An air-displacement pipette needs a piston that moves 1000 µL of air in a 20 mm dosing stroke; 200 are made a year. Heights count from the cylinder's top: the bore is 8.3 mm wide with its floor at -38.5 mm, a lip seal for an 8 mm rod sits from -5 to -1.5 mm, and a guide above it has a bore of 8.05 mm. The carrier presses the piston's upper end at 30.5 mm with dosing at zero, and travels from 8 mm below to 22 mm above that. A spring with an outside diameter of 11.4 mm, needing 10 mm of length above a seat at 18 mm, must push the piston up against the carrier with 25 N, and the piston has to centre itself in the guide.

At 8 mm diameter the piston displaces 50.3 µL/mm, so 20 mm gives 1005 µL.

Its length is caught between two limits. With 60 mm, the lower end stops 1 mm above the bore's floor at the foot of the stroke. At the top it is still 2.5 mm below the seal, and the full diameter 1 mm below it, so the lip never loses its seat.

I turn it from 316 stainless, which stands moist air, and grind the diameter for the lip. A taper 1.5 mm long, from 7 to 8 mm, leads it into the seal at assembly.

A groove of 6 mm diameter, 1.8 mm below the upper end, takes a standard retaining clip as the spring's seat. The upper end falls away from a 3 mm pad in the middle. The carrier presses only there, at 25 N / 7.1 mm² = 3.5 MPa, and the piston can shift sideways to follow its guide.

CAD program (CadQuery, mm):

```python
"""Plunger. Origin on the pad that the carrier presses; 50.3 microlitres a millimetre."""

import cadquery as cq

PLUNGER_D = 8
PLUNGER_L = 60
PLUNGER_PAD = 3
PLUNGER_CLIP, PLUNGER_CLIP_T, PLUNGER_CLIP_DEPTH = 6, 0.7, 1.8  # DIN 6799 6


def turned(profile):
    """A profile of (diameter, z) revolved about z."""
    return (
        cq.Workplane("XZ")
        .polyline([(d / 2, z) for d, z in profile])
        .close()
        .revolve(360, (0, 0), (0, 1))
    )


floor = -PLUNGER_CLIP_DEPTH - PLUNGER_CLIP_T - 0.05
plunger = turned([
    (0, -PLUNGER_L),
    (PLUNGER_D - 1, -PLUNGER_L),
    (PLUNGER_D, 1.5 - PLUNGER_L),
    (PLUNGER_D, floor),
    (PLUNGER_CLIP, floor),
    (PLUNGER_CLIP, -PLUNGER_CLIP_DEPTH),
    (PLUNGER_D, -PLUNGER_CLIP_DEPTH),
    (PLUNGER_D, -0.5),
    (PLUNGER_PAD, 0),
    (0, 0),
])

result = plunger
```
